Two circuit boards in a servo drive stand face to face, 8 mm apart. One carries a 310 V link, the other the low-voltage controller. A loose wire end or a bent pin must not bridge them.

Positions are (y, z), from the drive's front and floor:
- Cover the area from y = 21 to 107 and z = 65 to 143. Above it both boards carry low voltage only.
- Four hexagonal metal spacers, 5 across flats, at (26, 84), (26, 138), (102, 70) and (102, 138). Each is screwed down on its own M3 thread, so its flats may stop at any angle.
- A connector between the boards, 4.4 x 20.4 upright, at (94, 124).
- A D-sub socket reaches back to y = 18.1, and a network jack down to z = 146.5.
- It must stay off both boards and go on by hand before the controller board.
- 30,000 a year, in warm air.

This is insulation with no load on it, so a film will do: polycarbonate, 0.4 thick, which stands several kilovolts and stays flat when warm. A steel-rule die cuts it in one stroke.

At 89.5 x 83 it covers the whole of that area, from y = 19.5 to 109 and z = 61 to 144, and still clears the D-sub and the jack.

The spacers are already there, so they are to hold it: the sheet is pushed on, with no screw or glue. Hexagonal holes, 4.96 across flats, would not do this. A spacer is 5.77 across its corners, so one that stops 30 degrees round is 0.81 too wide for such a hole. Where the flats do line up, the grip is only 0.04, and a steel-rule die strays by a tenth or two. So the four holes are round, 5.4 in diameter. They grip the spacers' corners by 0.37 at any angle, and still by 0.17 where the die cuts 0.2 too wide, and the sheet stays where it is put, between the boards.

A 6 x 22 window lets the connector through with 0.8 to spare all round. The outer corners have a 2 mm radius.

CAD program (CadQuery, mm):

```python
"""Barrier sheet. Parts the power board's live side from the control board; it is pushed on over the spacers."""

import cadquery as cq

SPACERS = [(26, 84), (26, 138), (102, 70), (102, 138)]
LINK_AT = (94, 124)
SHEET_T = 0.4
BARRIER_BOX = (19.5, 61, 109, 144)
BARRIER_GRIP = 5.4  # round holes grip the spacers' corners, 5.77 across, at any angle
BARRIER_WINDOW = (6, 22)

y0, z0, y1, z1 = BARRIER_BOX
window = (
    cq.Workplane("XY")
    .center(*LINK_AT)
    .rect(*BARRIER_WINDOW)
    .extrude(SHEET_T)
    .edges("|Z")
    .fillet(1)
)
sheet = (
    cq.Workplane("XY")
    .center((y0 + y1) / 2, (z0 + z1) / 2)
    .rect(y1 - y0, z1 - z0)
    .extrude(SHEET_T)
    .edges("|Z")
    .fillet(2)
    .cut(window)
)
holes = cq.Workplane("XY").pushPoints(SPACERS).circle(BARRIER_GRIP / 2).extrude(SHEET_T)

result = sheet.cut(holes)
```
